We need a cover for the belt drive on the right side of a robot's upper arm. It keeps fingers and anything over 1 mm out of the belt, indoors, and people will lean on it.

Measure heights from the lower joint's axis and depth from the arm's milled side face. The upper joint is 260 mm up, where that face ends on a 44 mm radius. The motor's pulley sits 124 mm up and 21.5 mm behind the line of the joints. Pulleys and end screws stand 23 mm out of the face. Round the upper joint lies the reducer's flange, 80 mm across and 6 mm thick; its screw heads end 9 mm out of the face.

Three M3 threaded posts are ready: 57 mm behind at 105 mm height and 15 mm ahead at 103 mm, both 20 mm proud, and 36 mm behind at 260 mm, 16 mm proud. The shoulder's cheeks end 55 mm from the lower axis, but 64 mm behind it, and 92 mm behind it at 45 mm below the axis. The arm leans back up to 80 degrees. Quantity: 1,500 a year.

At 1,500 a year a mould pays for a shell with sunk screws, which a formed sheet could not give. PC-ABS is tough enough to be leaned on and is coloured right through, so it needs no paint.

The shell is 35 mm deep with a 2.5 mm wall. That leaves 32.5 mm inside, 9.5 mm over the pulleys. Its rim follows the 44 mm end of the side face at the top and stops 70 mm above the lower joint, beyond the shoulder's cheeks. Toward the back it climbs, and clears the shoulder by about 5 mm when the arm leans right back. From the rim the sides roll over into a flat face, so the part draws straight off the core. The face is wide enough for all three wells to open in it; in the sloping sides they would leave sharp lips of about 35 to 45 degrees. Along the front the side comes in only 3 to 8 mm and would meet the face at a sharp corner. So a 1 mm radius runs round the face and round the mouth of each well.

Each screw sits in a well that reaches down to its post. The 2.5 mm floor of the well is clamped directly on the post, so tightening does not bend the dome. The wells also prop the face when someone leans on it.

The model, in CadQuery:

```python
"""Arm belt cover.

x forward, y to the robot's left, z up from the lower joint's axis (J2; the upper joint is J3).
y = 0 is the arm's middle: the milled side face lies at y = -54, and the cover rises from it toward -y.
"""

import math
import cadquery as cq

UPPER_ARM = 260  # J2 to J3
COVER_WALL = 2.5
CLEARANCE = 3.4
HEAD = 5.5  # ISO 4762
J3_PCD = 72
J3_FLANGE_T = 6
POST, SHORT_POST = 20, 10  # hexagon standoffs for the J1 motor and the deep covers


def polar(r, angle, centre=(0, 0)):
    return centre[0] + r * math.cos(math.radians(angle)), centre[1] + r * math.sin(math.radians(angle))


J3_AT = (0, UPPER_ARM)
ARM_SEAM = 54
ARM_COVER_RIM = [(-58.5, 101, 13), (-8, 90, 20), (11, 104, 13), (190, 160, -165), (0, UPPER_ARM, 44), (151, 140, 226)]
ARM_BELT_FACE = [(-56, 106, 8), (-8, 114, 20), (13, 104, 8), (190, 160, -170), (-3, 257, 38.5), (151, 140, 216)]  # all three screw wells open in it
ARM_BELT_DEPTH = 35
ARM_BELT_EDGE = 1  # radius round the flat face and the wells' mouths
ARM_COVER_SCREWS = [(-57, 105), (15, 103)]
J3_FIRST_SCREW = 180


def arcs(outline, inset=0):
    """Start, middle and end of each arc of an outline."""
    normals = []
    for (u, v, r), (u2, v2, r2) in zip(outline, outline[1:] + outline[:1]):
        normals.append(math.degrees(math.atan2(v2 - v, u2 - u) - math.acos((r - r2) / math.hypot(u2 - u, v2 - v))))
    found = []
    for (u, v, r), first, last in zip(outline, normals[-1:] + normals, normals):
        sweep_angle = (last - first) % 360 if r > 0 else -((first - last) % 360)
        found.append([polar(r - inset, first + sweep_angle * part, (u, v)) for part in (0, 0.5, 1)])
    return found


def contour(outline, y, inset=0):
    (start, middle, end), *others = arcs(outline, inset)
    wire = cq.Workplane("XZ", origin=(0, y, 0)).moveTo(*start).threePointArc(middle, end)
    for start, middle, end in others:
        wire = wire.lineTo(*start).threePointArc(middle, end)
    return wire.close().val()


def turned(profile, at, seat):
    """A body of revolution that rises from the seat toward -y, from (diameter, height) corners."""
    plane = cq.Plane(origin=(at[0], seat, at[1]), xDir=(1, 0, 0), normal=(0, 0, -1))
    return cq.Workplane(plane).polyline([(d / 2, h) for d, h in profile]).close().revolve(360, (0, 0), (0, 1))


def screw_well(at, seat, wall):
    """The recess for a cover's screw with its hole, and the cup round them that stands on the seat."""
    d = HEAD + 0.9
    recess = turned([(0, -0.5), (CLEARANCE, -0.5), (CLEARANCE + 0.1, wall), (d, wall), (d + 1.4, wall + 40), (0, wall + 40)], at, seat)
    cup = turned([(0, 0), (d + 3, 0), (d + 4.4, 40), (0, 40)], at, seat)
    return recess, cup


def dish(low, high, rim_inset, face_inset):
    """A body that rises from the cover's rim and rolls over into a flat face."""
    sections = []
    for rise, draw in ((0, 0), (0.36, 0.09), (0.65, 0.29), (0.86, 0.59), (1, 1)):
        outline = [tuple(a + (b - a) * draw for a, b in zip(*pair)) for pair in zip(ARM_COVER_RIM, ARM_BELT_FACE)]
        sections.append(contour(outline, -ARM_SEAM - (low + (high - low) * rise), rim_inset + (face_inset - rim_inset) * draw))
    return cq.Workplane(obj=cq.Solid.makeLoft(sections))


ARM_BELT_SCREWS = [
    (polar(J3_PCD / 2, J3_FIRST_SCREW, J3_AT), -ARM_SEAM - J3_FLANGE_T - SHORT_POST),
    *[(at, -ARM_SEAM - POST) for at in ARM_COVER_SCREWS],
]

outside = dish(0, ARM_BELT_DEPTH, 0, 0)
room = dish(-0.5, ARM_BELT_DEPTH - COVER_WALL, COVER_WALL, 0.4 * COVER_WALL)
for at, seat in ARM_BELT_SCREWS:
    recess, cup = screw_well(at, seat, COVER_WALL)
    outside = outside.cut(recess)
    room = room.cut(cup)

result = outside.faces("<Y").edges().fillet(ARM_BELT_EDGE).cut(room)
```
